A thumb slider at the front of a sander's barrel has to work a switch at the rear, and this part joins them. Let the free end of the switch's plunger be zero, with distances forward from it and outward from its axis. The 5 mm plunger and the 7 mm spring round it must be pushed forward by 7 mm, against up to 15 N. The slider's two snap prongs, 5 mm wide and 7.8 mm long together, reach inward 163.5 mm ahead, with barbs at 7.0 mm outward. Between the two, the motor's iron reaches 6.8 mm outward and the housing's rails start at 9.25 mm; a guide slot 10.5 mm wide lies from 83.7 to 90 mm ahead. Behind the slot runs the rear cover's wall, about 9.6 mm outward beside the plunger's end. The slider can overrun its 7 mm by 0.35 mm. Mains parts are near, and it is warm and dusty. Volume: 4,000 a year.

Only 2.45 mm is free between iron and rails, so the link is a flat strip 2 mm thick. It lies beside live parts, which rules out metal; flame-retardant PA6-GF30 insulates and is strong enough, but it bends and needs the rear cover's wall to back it. It is moulded flat, parted along the strip.

The strip is 174.5 mm long and 10 mm wide where it runs in the guide. An 8.55 x 5.3 mm window near the front takes the prongs. Their barbs catch behind its ends, and the front prong pulls with almost no lost motion.

At the rear a hook, 12 mm wide and 3.1 mm thick, turns 11 mm inward. It covers both the plunger's end and the spring, so the same face pushes the switch and is pushed back.

The 15 N acts about 8 mm from the strip's middle and bends it. I widen the rear part to 14 mm, where the stress is about 13 MPa. Left free, the 77 mm behind the guide would still bend outward by about 6 mm; the rear cover's wall stops it after about 0.5 mm. The hook still tips a little and costs the plunger up to 0.5 mm, so with its front face just 0.1 mm ahead, to take up the prongs' play, it might push only 6.5 mm, which misses the 7 mm needed. The face therefore stands 0.6 mm ahead, which gives 7 + 0.6 - 0.1 - 0.5 = 7 mm. At rest it then holds the plunger in by up to 0.6 mm; it has still to be checked that the switch is open there. If the slider's overrun brings the plunger to its end, the hook tips a little more. The wide part starts 75.6 mm ahead, so it clears the guide by 1.1 mm at full stroke and by 0.75 mm when the slider overruns. Starting 1 mm further forward, it would clear by only 0.1 mm and strike in an overrun.

The model, in build123d:

```python
"""Switch link. x runs rearward and -y outward; the plunger's free end is at x = 251, y = -18.2."""

import math
from build123d import *

COVER_X = 163.5
STROKE = 7
LINK_Y, LINK_T, PRONG_X = -27.3, 2, 87.5
SWITCH_AT = (222, -18.2, 0)
SWITCH = (26, 12, 18)
PLUNGER_L = 16
PLUNGER_X = SWITCH_AT[0] + SWITCH[0] / 2
CUT = Mode.SUBTRACT
Y = Vector(0, 1, 0)
Z = Vector(0, 0, 1)


def polar(radius, angle):
    return Vector(radius, 0).rotate(Axis.Z, angle)


def side(y):
    """Sketch plane with x and z as its axes; it faces -y."""
    return Plane.XZ.offset(-y)


def contour(arcs, inset=0):
    """A face bounded counter-clockwise by arcs (x, y, radius; negative if hollow) or corners (x, y) and their tangents."""
    arcs = [(Vector(a[0], a[1]), a[2] - inset if len(a) > 2 else 0) for a in arcs]
    normals = []
    for (p, r), (q, s) in zip(arcs, arcs[1:] + arcs[:1]):
        normals.append(math.degrees(math.atan2((q - p).Y, (q - p).X) - math.acos((r - s) / (q - p).length)))
    edges = []
    for k, ((p, r), (q, s)) in enumerate(zip(arcs, arcs[1:] + arcs[:1])):
        before, after = normals[k - 1], normals[k]
        if r:
            turn = (after - before) % (360 if r > 0 else -360)
            edges.append(Edge.make_three_point_arc(*[p + polar(r, before + turn * t) for t in (0, 0.5, 1)]))
        edges.append(Edge.make_line(p + polar(r, after), q + polar(s, after)))
    return Face(Wire(edges))


def oblong(x0, x1, y0, y1, r=0):
    (x0, x1), (y0, y1) = sorted((x0, x1)), sorted((y0, y1))
    corners = [(x0 + r, y0 + r), (x1 - r, y0 + r), (x1 - r, y1 - r), (x0 + r, y1 - r)]
    return contour([(*c, r) if r else c for c in corners])


def prism(plane, face, height, draft=0, both=False):
    """The face extruded from the plane, narrowing by the draft angle."""
    solid = Solid.extrude(face, Z * abs(height))
    if draft:
        solid = solid.draft(solid.faces().sort_by(Axis.Z)[1:-1], Plane.XY, draft)
    if both:
        solid = solid.fuse(solid.mirror(Plane.XY))
    elif height < 0:
        solid = solid.mirror(Plane.XY)
    return plane * solid


hook, inner = PLUNGER_X + PLUNGER_L, LINK_Y + LINK_T
with BuildPart() as link:
    with BuildSketch(side(inner)):
        add([oblong(PRONG_X - 7.5, 190, -5, 5, 1), oblong(COVER_X + 4.9 + STROKE, hook + 3.5, -7, 7)])  # the wide part clears the guide when the slider overruns
        add(oblong(PRONG_X - 3.95, PRONG_X + 4.6, -2.65, 2.65), mode=CUT)
    extrude(amount=LINK_T, dir=-Y)
    add(prism(side(inner), oblong(hook - 0.6, hook + 2.5, -6, 6, 0.8), -11, 0.6))  # 0.1 ahead for play and 0.5 for the hook's tipping

result = link.part
```
